When a pool cleaner is lifted out, the water in its hull must run out through the floor. While it cleans, those ports must stay shut, or the pump would draw unfiltered water through them. Design the valve for one port.

- Floor plate: 3 mm thick, its underside 15 mm above the pool floor.
- Port: six openings between radius 6.2 and 20.5 mm, round a central hole of 5 mm.
- Space above the plate: 12 mm. Below it, the shut valve must stay within 3 mm.
- Pump suction: 0.05 bar, upward.
- Water standing in the hull: about 100 mm.
- No tools for fitting or replacing it.
- Chlorinated water, with years of drying in between.

Four ports per machine, 48,000 valves a year.

Suction pulls up and standing water pushes down, so a soft disc under the plate does the work without a spring or hinge. On about 1,000 mm² of port, 0.05 bar pulls it shut with 5 N. Out of the pool, 100 mm of water pushes it open with about 1 N, so it must bend easily: it is 1.5 mm thick, in EPDM, which stands chlorine.

The disc has a radius of 23 mm and overlaps the openings by 2.5 mm. Its lower edge is thinned and set back, and the whole stays 1.5 mm under the plate.

A stem of 5 mm fills the central hole. Its head widens to 6.6 mm above the plate and then tapers to 3 mm, so a finger pushes it through from below and it holds. It ends 4 mm above the plate, well within the 12 mm. Disc and stem are one moulding.

CAD program (CadQuery, mm):

```python
"""Drain flap."""

import cadquery as cq

WALL = 3
DRAIN_R = 20.5
FLAP_T = 1.5

# The pump sucks it shut, and out of the pool the water's weight opens it
result = (
    cq.Workplane("XZ")
    .polyline([
        (0, -FLAP_T),
        (DRAIN_R + 1.5, -FLAP_T),
        (DRAIN_R + 2.5, -0.8),
        (DRAIN_R + 2.5, 0),
        (2.5, 0),
        (2.5, WALL),
        (3.3, WALL),
        (3.3, WALL + 0.6),
        (1.5, WALL + 4),
        (0, WALL + 4),
    ])
    .close()
    .revolve(360, (0, 0, 0), (0, 1, 0))
)
```
